Where a 5.5 mm encoder cable leaves a motor through a plastic cap, something must seal the space round its jacket against dust and splashing water. The pocket for it is a round-topped arch standing on a gasket: from the motor's side as datum, the gasket's face lies at 0.8 mm, the cable's axis at 4.4 and the arch's top at 7.9, with an inner radius of 4.6 and sides that open by 1 degree toward the foot. Along the cable the pocket is 3.4 mm long at its foot and 2.9 at its top; the seal is threaded on the cable before the cap is screwed down, and 20,000 are needed a year.

The seal has to close on three surfaces at once: the cap, the gasket and the jacket. A soft NBR block in the pocket's own shape does that, press-moulded with one flat face as the parting.

Its outline is 0.08 mm larger than the arch at the sides and the top, so screwing the cap down squeezes it onto the gasket. The hole is 5.1 mm for a 5.5 mm cable, which presses 0.2 mm into the jacket on every side and keeps the bush in place until the cap is on.

Rubber changes shape but hardly its volume. The bush is therefore only 2.2 mm long in a pocket of at least 2.9 mm, and what is squeezed at the outline can bulge along the cable. A bush that filled the pocket would hold the cap off its seat. The thinnest rubber, above and below the cable, is about 1 mm.

CAD program (CadQuery, mm):

```python
"""Encoder bush."""

from math import radians, tan
import cadquery as cq

OUTLET_GAP = 0.8
MOULD_DRAFT = 1
SEAL_BITE = 0.2  # of the bush into the cable's jacket, on every side
SIGNAL_CABLE_D = 5.5
SIGNAL_R = 6
SIGNAL_H = 9.3
SIGNAL_WALL = 1.4
SIGNAL_CABLE_H = 4.4
BUSH_L = 2.2
BUSH_SQUEEZE = 0.08


def slope(angle, height):
    return height * tan(radians(angle))


def arch(radius, top, plane):
    """A round-topped section that stands on the gasket."""
    foot = radius + slope(MOULD_DRAFT, top - radius - OUTLET_GAP)
    return (
        cq.Workplane(plane)
        .moveTo(-radius, top - radius)
        .lineTo(-foot, OUTLET_GAP)
        .lineTo(foot, OUTLET_GAP)
        .lineTo(radius, top - radius)
        .threePointArc((0, top), (-radius, top - radius))
        .close()
    )


bush = (
    arch(SIGNAL_R - SIGNAL_WALL + BUSH_SQUEEZE, SIGNAL_H - SIGNAL_WALL + BUSH_SQUEEZE, "XY")
    .moveTo(0, SIGNAL_CABLE_H)
    .circle(SIGNAL_CABLE_D / 2 - SEAL_BITE)
    .extrude(BUSH_L)
)

result = bush
```
